Patients push their shoulder blades against a long padded bar, with up to 2.3 kN. This part is the outer skin of that pad.

- The filling is 562 x 110 mm and 75 mm deep: 12 mm of plywood at the back, then foam. Its upright corners have a 14 mm radius and its front edges 12 mm.
- The plywood's back bolts to steel and must stay bare over the screws.
- The skin is fixed to the board.
- It meets bare skin, sweat and disinfectant all day, and must not wrinkle when the foam is pressed.
- No seam may lie on the face that the patient leans on.
- 60 a year.

The skin is 1 mm vinyl cloth, which wipes clean and stretches enough to sit tight on foam. Over the filling it measures 564 x 112 x 76 mm, and it is open at the back, where the board meets steel.

A skin that ended flush with the board's back would leave no cloth to pull tight and staple. So it turns in by 15 mm all round and is stapled to the board's back; the nearest screws are 31 mm in from the board's edge and stay bare. Wedges snipped out at the four round corners let the turn-in lie in a single layer.

Steel crosses the turn-in in places. At both ends a steel bar, 75 mm high, runs out over the board's edge, and at the middle of the long edges a steel plate comes within 10 mm of the edge. On a flat back, the cloth would hold the board 1 mm off the bars. The board's designer is therefore asked for a rebate all round the back, 16 mm wide and 1.5 mm deep. The 1 mm cloth lies on the rebate's floor, which leaves 0.5 mm for the backs of the staples, and these bite into the soft cloth. The board then still sits flat on the steel. The skin is drawn for that rebate.

Flat cloth won't follow a box this deep without folds, so it needs seams, and their places are the main choice. One welt runs round the whole pad 12 mm from the back, just where plywood ends and foam begins. There the cloth is backed by a firm edge, and the patient doesn't touch it. The welt stands 1.5 mm proud and fades out 3 mm to either side.

Four more seams rise from it, one up each corner. They stand 0.8 mm proud and stop short of the rounded front edge. The front is therefore one unbroken piece of cloth, with a 13 mm radius where it turns to the sides.

CAD program (build123d, mm):

```python
"""Scapular cover."""

import math
from build123d import *

def cos(angle):
    return math.cos(math.radians(angle))


BOARD_T, VINYL_T, WELT_HIGH, WELT_OUT = 12, 1, 6, 1.5
SEAM_R, SEAM_OUT = 1.5, 0.8
TURN_IN, REBATE = 15, 1.5  # the cloth is stapled into a rebate round the board's back, so that steel can lie over it
PADS = {
    "knee": (172, 100, 68, 8, [(-52, 0), (48, -26), (48, 26)]),
    "popliteal": (194, 140, 85, 8, [(-52, 0), (52, 0)]),
    "spacer": (150, 126, 22, 8, []),
    "seat": (280, 246, 75, 8, [(x, y) for x in (-90, 90) for y in (-65, 65)]),
    "scapular": (564, 112, 76, 12, [(x, y) for x in (-180, 180) for y in (-24, 24)]),
    "chest": (268, 84, 62, 12, [(-95, 0), (95, 0)]),
}


def board_thickness(kind):
    return BOARD_T if PADS[kind][4] else BOARD_T / 2


def make_filling(kind, start=0):
    long, high, thick, edge, _ = PADS[kind]
    with BuildPart() as filling:
        with BuildSketch(Plane.XY.offset(start)):
            RectangleRounded(long - 2 * VINYL_T, high - 2 * VINYL_T, edge + 2)
        extrude(amount=thick - VINYL_T - start)
        fillet(filling.edges().group_by(Axis.Z)[-1], edge)
    return filling.part


def make_welt(kind, skin=0):
    """The seam that runs round a cushion, where its foam begins, and those that rise from it at the corners."""
    long, high, thick, edge, _ = PADS[kind]
    out, corner = WELT_OUT - VINYL_T + skin, edge + 2
    inset = VINYL_T + corner - (corner + SEAM_OUT - SEAM_R) * cos(45)
    with BuildPart() as welt:
        with BuildSketch(Plane.XY.offset(board_thickness(kind))):
            RectangleRounded(long + 2 * out, high + 2 * out, corner + VINYL_T + out)
        extrude(amount=WELT_HIGH / 2, both=True, taper=math.degrees(math.atan(2 * WELT_OUT / WELT_HIGH)))
        with BuildSketch(Plane.XY.offset(board_thickness(kind))):
            with GridLocations(long - 2 * inset, high - 2 * inset, 2, 2):
                Circle(SEAM_R + skin)
        extrude(amount=thick - board_thickness(kind) - edge - 2 * VINYL_T + skin / 2)
    return welt.part


kind = "scapular"

long, high, thick, edge, _ = PADS[kind]
back = REBATE - VINYL_T  # the turn-in's outside
with BuildPart() as cover:
    with BuildSketch(Plane.XY.offset(back)):
        RectangleRounded(long, high, edge + 2 + VINYL_T)
    extrude(amount=thick - back)
    fillet(cover.edges().group_by(Axis.Z)[-1], edge + VINYL_T)
    add(make_welt(kind, VINYL_T))
    add([make_filling(kind, REBATE), make_welt(kind)], mode=Mode.SUBTRACT)
    with BuildSketch(Plane.XY.offset(back)):  # the board stays bare inside the turn-in, which is snipped at the corners as it is fitted
        Rectangle(long - 2 * (VINYL_T + TURN_IN), high - 2 * (VINYL_T + TURN_IN))
    extrude(amount=VINYL_T, mode=Mode.SUBTRACT)

result = cover.part
```
